A fixed linear actuator sets the blade pitch of a spinning rotor. This part carries its push and pull to a bearing round the mast, and does not turn itself.

Datum: the mast's axis and the bearing's lower face. The bearing is 68 mm outside and 21 mm wide; its inner ring, with a 46 mm retaining ring below it, spins. The actuator's 14 mm rod stands 64 mm from the axis, with its end face at 7 mm height and an M6 thread in it. It gives 2 kN either way, 3 kN at peak, over 12 mm of travel. At mid-travel, its fixed case, 46 mm across and centred on the rod, ends level with the bearing's lower face, and screw heads on the spinning hub pass at 42 mm height. Make 48 a year.

The part is a ring with one arm. The ring is 78 mm outside, 5 mm thick round the bearing. Pushing up, a 3 mm floor lifts the outer ring: 3 kN on its 640 mm² root is 5 MPa. The floor's 62 mm opening leaves the spinning parts free. Pulling down, a circlip in a groove above the bearing does the work.

The arm rests on the rod's end and is 22 mm wide and 20 mm deep. At the ring's edge 3 kN bends it with 75 N m, which gives 51 MPa. Corners of 15 mm radius lead it into the ring. At the top of the travel the hub's screws still pass 9 mm above the arm. At the bottom the arm stops 1 mm above the actuator's case, and the ring passes 2 mm beside it.

Bore, groove and arm hole are all cut from above, so it is milled from 7075 plate, light and strong enough for a part that moves all the time.

CAD program (OpenSCAD, mm):

```openscad
// Pitch fork. z runs up the mast's axis; the bearing's lower face is at z = 133.

$fn = 180;
eps = 1;

B3008 = [40, 68, 21];
BORE_CLIP = [60, 71, 2.5, 2.65];
FORK_H = 140;
FORK = 20;
FORK_RING = 30;
FORK_FLOOR = 3;
ACTUATOR_X = -64;
LEAD_IN = 0.5;

FORK_TOP = FORK_H + FORK;
FORK_FOOT = FORK_TOP - FORK_RING;
FORK_BORE = B3008[1] - 0.01;
FORK_R = B3008[1] / 2 + 5;
RACE_TOP = FORK_FOOT + FORK_FLOOR + B3008[2];

ARM_W = 22;
ARM_FILLET = 15;
ACTUATOR_HOLE = 6.4;

// The room of a milled bore with its lead-in, downwards from z = 0.
module seat(d, depth) {
    mirror([0, 0, 1])
        rotate_extrude()
            polygon([
                [0, -eps], [d / 2 + LEAD_IN, -eps], [d / 2 + LEAD_IN, 0],
                [d / 2, LEAD_IN], [d / 2, depth], [0, depth]
            ]);
}

// The arm, with the fillets that run into the ring.
module arm_outline() {
    fillet_y = ARM_W / 2 + ARM_FILLET;
    fillet_x = -sqrt(pow(FORK_R + ARM_FILLET, 2) - pow(fillet_y, 2));

    hull()
        for (x = [ACTUATOR_X, 0])
            translate([x, 0]) circle(d = ARM_W);
    difference() {
        polygon([[0, 0], [fillet_x, fillet_y], [fillet_x, -fillet_y]]);
        for (side = [-1, 1])
            translate([fillet_x, side * fillet_y]) circle(r = ARM_FILLET);
    }
}

difference() {
    union() {
        translate([0, 0, FORK_H]) linear_extrude(FORK) arm_outline();
        translate([0, 0, FORK_FOOT]) cylinder(r = FORK_R, h = FORK_RING);
    }
    translate([0, 0, FORK_TOP]) seat(FORK_BORE, FORK_RING - FORK_FLOOR);
    translate([0, 0, RACE_TOP]) cylinder(d = BORE_CLIP[1], h = BORE_CLIP[3]);
    translate([0, 0, FORK_FOOT - eps])
        cylinder(d = B3008[1] - 6, h = FORK_RING + 2 * eps);
    translate([ACTUATOR_X, 0, FORK_H - eps])
        cylinder(d = ACTUATOR_HOLE, h = FORK + 2 * eps);
}
```
